- Job: closes one open side of the battery box on a wheeled walking trainer for children.
- The box is a bent trough of 1 mm sheet: floor and two upright ends, 300 mm over the outside and 186 mm high. The bends have an outside radius of 2 mm.
- A lid slips down over the outside with 0.3 mm of play. Two M4 screws enter through its skirt, 79 mm either side of the middle and 14 mm below the box's rim.
- The battery (4.9 kg) is strapped to the floor and does not lean on this wall.
- Indoors, wiped with disinfectant.
- 200 a year.

The wall carries no battery load. It has to close the trough, stiffen its free edges and hold the lid's screws. A flat laser-cut plate of 1 mm DC01 does that, in the trough's own sheet thickness, so the two weld together easily and are powder coated as one.

The plate laps the trough's edge, so its outline is the trough's outside: 300 x 186 mm, with both lower corners rounded to 2 mm to follow the bends. No flange is needed, and there is nothing to bend.

One millimetre is too thin for an M4 thread. Two 5.4 mm holes, 79 mm either side of the middle and 14 mm below the rim, take clinch nuts pressed in from inside. The outer face stays flush, which the lid needs with only 0.3 mm of play.

The part in build123d (millimetres):

```python
"""Battery box wall."""

import math
from build123d import *

CLINCH_HOLE = 5.4
SHEET = 1
BOX = (200, 300, 186)
LID_SCREW_Y = 79
LID_SCREW_Z = 14
UP = (0, 0, 1)
STANDING = (Align.CENTER, Align.CENTER, Align.MIN)
CUT = Mode.SUBTRACT


def seat(origin, z=UP, x=None):
    return Location(Plane(origin=origin, z_dir=z, x_dir=x))


def grid(xs, ys, zs):
    return [(x, y, z) for x in xs for y in ys for z in zs]


def about(middle, half):
    return middle - half, middle + half


def path(points, close=False):
    """Lines through (x, y); a third number rounds that corner, or chamfers it if negative."""
    corners = []
    for k, point in enumerate(points):
        here = Vector(*point[:2])
        if len(point) < 3:
            corners.append([here])
            continue
        a, b = ((Vector(*points[j % len(points)][:2]) - here).normalized() for j in (k - 1, k + 1))
        half, r = math.radians(a.get_angle(b)) / 2, point[2]
        reach = r / math.tan(half) if r > 0 else -r
        middle = [here + (a + b).normalized() * (r / math.sin(half) - r)] if r > 0 else []
        corners.append([here + a * reach, *middle, here + b * reach])
    edges = []
    for k, corner in enumerate(corners):
        if len(corner) > 1:
            edges.append(Edge.make_three_point_arc(*corner) if len(corner) == 3 else Edge.make_line(*corner))
        onward = corners[(k + 1) % len(corners)][0]
        if (close or k + 1 < len(corners)) and (onward - corner[-1]).length > 1e-6:
            edges.append(Edge.make_line(corner[-1], onward))
    return Wire(edges)


def outline(points):
    return Face(path(points, close=True))


def prism(face, plane, start, end, mode=Mode.ADD):
    extrude(plane.offset(start) * face, amount=end - start, dir=plane.z_dir, mode=mode)


def cutout(points, way, d, depth):
    """Round holes that are cut with the outline, or printed."""
    with Locations([seat(point, way) for point in points]):
        Cylinder(d / 2, depth, align=STANDING, mode=CUT)


y = BOX[1] / 2
with BuildPart() as wall:
    prism(outline([(-y, BOX[2]), (-y, 0, 2 * SHEET), (y, 0, 2 * SHEET), (y, BOX[2])]), Plane.XY, 0, SHEET)
    cutout(grid(about(0, LID_SCREW_Y), [BOX[2] - LID_SCREW_Z], [0]), UP, CLINCH_HOLE, SHEET)

result = wall.part
```
